A drone's two-bladed propeller folds for transport. This part joins both blades to the motor.

Taken from the motor's axis and flat top:
- motor: a centring pilot, 18 mm across and 2 mm high, and four M4 threads at (±14, ±6)
- blade pivots at x = ±38, each a 12 mm steel bush clamped by an M6 bolt and lock nut, 10 mm across flats
- blade roots: 12 mm thick, rounded to 15 mm radius about the pivot, on a 1 mm washer
- a strap above the blades holds the upper ends of the bushes.

Loads: each blade pulls outward with 4 kN, a little over half of it here; torque peaks at 13 N m.

Each blade must turn at least 90 degrees both ways and then stop. A spanner can't reach the nut once the propeller is on. Used outdoors; 1,200 a year.

The pull should reach this part through the bush and not through the bolt. Each bush stands in a flat-bottomed 12 mm seat, 3 mm deep. With 2.2 kN on 12 × 3 mm it bears with about 60 MPa, well within 6061-T6.

The 17 mm height follows from what lies below the seat: 3.5 mm of metal for the bolt to clamp, and a pocket 10.5 mm deep, open underneath. The pocket is 10.2 mm wide, so it keeps the lock nut from turning.

Between the pivots the body rises another 8 mm. This block ends 15.5 mm from each pivot, so the round root passes with 0.5 mm to spare, and the blade's straight flank meets it just past 90 degrees.

The M4 heads sink into the block, and a reamed 18 mm bore centres the part. It is milled and drilled from above, then faced and pocketed from below, and anodised.

The part in build123d (millimetres):

```python
"""Blade saddle, about the motor's axis; the motor's flat top is at z = 78."""

import math
from collections import namedtuple
from functools import cache
from build123d import *

CLEAR = {3: 3.4, 4: 4.5, 5: 5.5, 6: 6.6}
PITCH = {3: 0.5, 4: 0.7, 5: 0.8, 6: 1.0, 8: 1.25, 12: 1.0, 16: 1.5, 18: 1.5}      # fine from M12 on
BELL_TOP = 78
PILOT_D = 18
SADDLE_W, SADDLE_TOP, SADDLE_STOP, SADDLE_SCREW_Z = 32, 95, 22.5, 86
SADDLE_SCREWS = [(x, y) for x in (-14, 14) for y in (-6, 6)]
PIVOT_NUT_Z, PIVOT_NUT_FLATS = SADDLE_TOP - 6.5, 10.2                       # pocket for an ISO 10511 M6
PIVOT_X = 38
PIVOT_D = 12
ROOT_T = 12
WASHER_T = 1
PIVOT_SEAT = 3
BLADE_Z = SADDLE_TOP + WASHER_T + ROOT_T / 2
X, Y, Z = Vector(1, 0, 0), Vector(0, 1, 0), Vector(0, 0, 1)
CUT = Mode.SUBTRACT
Bore = namedtuple("Bore", "kind d at along depth through", defaults=[False])


def sin(a):
    return math.sin(math.radians(a))


def tan(a):
    return math.tan(math.radians(a))


def outline(points):
    """A closed sketch through corners (u, v) or (u, v, radius)."""
    corners, runs = [Vector(p[0], p[1]) for p in points], []
    for k, here in enumerate(corners):
        if len(points[k]) < 3 or not points[k][2]:
            runs.append([here])
            continue
        a, b, r = (corners[k - 1] - here).normalized(), (corners[(k + 1) % len(corners)] - here).normalized(), points[k][2]
        half = a.get_angle(b) / 2
        runs.append([here + a * (r / tan(half)), here + (a + b).normalized() * (r / sin(half) - r), here + b * (r / tan(half))])
    edges = []
    for run, following in zip(runs, runs[1:] + runs[:1]):
        if len(run) == 3:
            edges.append(Edge.make_three_point_arc(*run))
        if (following[0] - run[-1]).length > 1e-6:
            edges.append(Edge.make_line(run[-1], following[0]))
    face = Face(Wire(edges))
    return face if face.normal_at().Z > 0 else -face


def oblong(u0, u1, v0, v1, r=0):
    return outline([(u0, v0, r), (u1, v0, r), (u1, v1, r), (u0, v1, r)])


def prism(sketch, axis, start, end, mode=Mode.ADD, taper=0):
    """Extrudes a sketch along "x" (drawn in y, z), "y" (in x, z) or "z" (in x, y)."""
    plane, way = {"x": (Plane.YZ, X), "y": (Plane.XZ, Y), "z": (Plane.XY, Z)}[axis]
    return extrude(Pos(way * start) * (plane * sketch), abs(end - start), dir=way * math.copysign(1, end - start), taper=taper, mode=mode)


def block(x0, x1, y0, y1, z0, z1, r=0, mode=Mode.ADD):
    prism(oblong(x0, x1, y0, y1, r), "z", z0, z1, mode)


def lathe(profile, at=(0, 0, 0), along=Z, mode=Mode.ADD):
    """Revolves corners (radius, height) about an axis."""
    frame = Plane(Vector(at), z_dir=along)
    return revolve(frame.location * (Plane.XZ * outline(profile)), Axis(frame.origin, frame.z_dir), mode=mode)


def tap_drill(hole):
    """Diameter and full depth of the drilling under a thread."""
    return round(hole.d - PITCH[hole.d], 1), hole.depth + 2.5 * PITCH[hole.d]


def drill(holes):
    bits = []
    for hole in holes:
        r, deep = hole.d / 2, hole.depth
        profile = [(0, 0), (r, 0), (r, deep), (0, deep)]
        if hole.kind == "tap" and not hole.through:
            core, full = tap_drill(hole)
            profile[3:] = [(core / 2, deep), (core / 2, full), (0, full + core / 2 / tan(59))]
        bits.append(lathe(profile, hole.at, hole.along, Mode.PRIVATE))
    add(bits, mode=CUT)


SADDLE_HIGH = BLADE_Z + 1
SADDLE_HOLES = [*[hole for x, y in SADDLE_SCREWS for hole in (Bore("drill", CLEAR[4], (x, y, SADDLE_HIGH), -Z, SADDLE_HIGH - BELL_TOP, True),
                                                              Bore("flat", 7.5, (x, y, SADDLE_HIGH), -Z, SADDLE_HIGH - SADDLE_SCREW_Z))],
                *[hole for x in (-PIVOT_X, PIVOT_X) for hole in (Bore("drill", CLEAR[6], (x, 0, SADDLE_TOP), -Z, SADDLE_TOP - PIVOT_NUT_Z + 1, True),
                                                                 Bore("flat", PIVOT_D, (x, 0, SADDLE_TOP), -Z, PIVOT_SEAT))],
                Bore("ream", PILOT_D, (0, 0, SADDLE_HIGH), -Z, SADDLE_HIGH - BELL_TOP, True)]


@cache
def make_blade_saddle():
    half = SADDLE_W / 2
    with BuildPart() as saddle:
        prism(oblong(-PIVOT_X - half, PIVOT_X + half, -half, half, half), "z", BELL_TOP, SADDLE_TOP)
        block(-SADDLE_STOP, SADDLE_STOP, -half, half, SADDLE_TOP, SADDLE_HIGH)
        for x in (-PIVOT_X, PIVOT_X):
            block(x - 7.5, x + 7.5, -PIVOT_NUT_FLATS / 2, PIVOT_NUT_FLATS / 2, BELL_TOP, PIVOT_NUT_Z, 3.2, CUT)
        drill(SADDLE_HOLES)
    return saddle.part


result = make_blade_saddle()
```
